A dolly is steered by its drawbar, a 60 x 60 mm bar that ends in four M8 threads on a 30 mm square. This part joins that end to two hinge tongues, 15 mm thick and 90 mm to each side of the bar's centre, whose square ends each have two M8 threads, 13 mm above and below the centre. In the worst case, with the tug pulling across a blocked dolly, one tongue pulls with about 2,250 N while the other pushes; the set is used indoors, and 100 are made a year.

All the joints lie in two parallel planes, so a flat plate between them is enough. Laser-cut S235 needs no weld that could pull the two hinges out of line.

The load bends the plate about the bar's screws. From a tongue to the nearer screw line is 75 mm, and two 9 mm holes leave 42 mm of width there. In 15 mm plate that gives 2,250 x 75/1,575 = 107 MPa, under half of the steel's 235 MPa yield. A 10 mm plate would reach 241 MPa.

The plate is 60 mm high, like the bar, and 220 mm long, so it reaches 20 mm past each tongue's centre. All eight holes are 9 mm, which leaves play to line the tongues up on their hinge pins before the screws are tightened.

CAD program (FreeCAD, mm):

```python
"""Drawbar yoke, drawn lying flat: its height runs along Y, and its face at z = 0 meets the bar."""

import FreeCAD as App
import Part
from FreeCAD import Vector

SIDES = (1, -1)
CLEAR = {3: 3.4, 4: 4.5, 5: 5.5, 6: 6.6, 8: 9, 10: 11}
PROFILE = 60
SLOT_AT = 15
TONGUE_SCREWS_AT = 13
TONGUE_X, YOKE_T = 90, 15  # two hinges, far enough apart to steer the dolly


def grid(dx, dy, z=0):
    return [Vector(a * dx / 2, b * dy / 2, z) for a in SIDES for b in SIDES]


YOKE_HOLES = grid(2 * SLOT_AT, 2 * SLOT_AT, -1) + grid(2 * TONGUE_X, 2 * TONGUE_SCREWS_AT, -1)

yoke = Part.makeBox(2 * (TONGUE_X + 20), PROFILE, YOKE_T, Vector(-TONGUE_X - 20, -PROFILE / 2, 0))
yoke = yoke.makeFillet(8, [e for e in yoke.Edges if e.BoundBox.ZLength > YOKE_T / 2])
yoke = yoke.cut([Part.makeCylinder(CLEAR[8] / 2, YOKE_T + 2, p) for p in YOKE_HOLES])

result = yoke
Part.show(result)
```
